A small radar altimeter hangs under a level 28 mm tube in a drone's landing gear. The lower half of its mount is given; this is the upper half, which holds it on the tube without drilling it. From the tube's axis, the lower half's joint face lies 0.5 mm down, and it has pilot holes 21 mm to each side for two 4.2 × 32 mm tapping screws, which need about 12 mm of grip in it. Sensor and mount weigh little over 0.1 kg, so a 2.5 g landing adds only about 3 N. Mud and rain reach it. Sixty a year are enough.

With 3 N to carry and 60 pieces a year, no mould pays, so the clamp is printed from PA12 powder, which also stands mud and wet.

It is a saddle 20 mm long and 54 mm wide with a 28 mm half bore. Its joint face stops 0.5 mm above the tube's axis. Together with the other half's 0.5 mm this leaves a 1 mm gap, so the screws squeeze the tube before the halves can meet.

The top is 19 mm above the axis. That puts 5 mm of plastic over the tube and leaves 12.5 mm of a 32 mm screw for the lower half. The holes are 4.5 mm, clear of the thread, with 4.75 mm of wall between them and the bore.

CAD program (CadQuery, mm):

```python
"""Altimeter clamp."""

import cadquery as cq

CLEAR = {3: 3.4, 4: 4.5, 5: 5.5, 6: 6.6, 8: 9}  # ISO 273 clearance holes
BRACE_D = 28
CLAMP_W, CLAMP_L, CLAMP_H, CLAMP_SCREW, CLAMP_GAP = 20, 54, 19, 21, 0.5

brace = cq.Workplane("YZ").circle(BRACE_D / 2).extrude(CLAMP_W, both=True)

result = (
    cq.Workplane("XY", origin=(0, 0, CLAMP_GAP))
    .box(CLAMP_W, CLAMP_L, CLAMP_H - CLAMP_GAP, centered=(True, True, False))
    .edges("|X and >Z")
    .fillet(2)
    .cut(brace)
    .faces(">Z")
    .workplane(origin=(0, 0, CLAMP_H))
    .pushPoints([(0, CLAMP_SCREW), (0, -CLAMP_SCREW)])
    .hole(CLEAR[4])
)
```
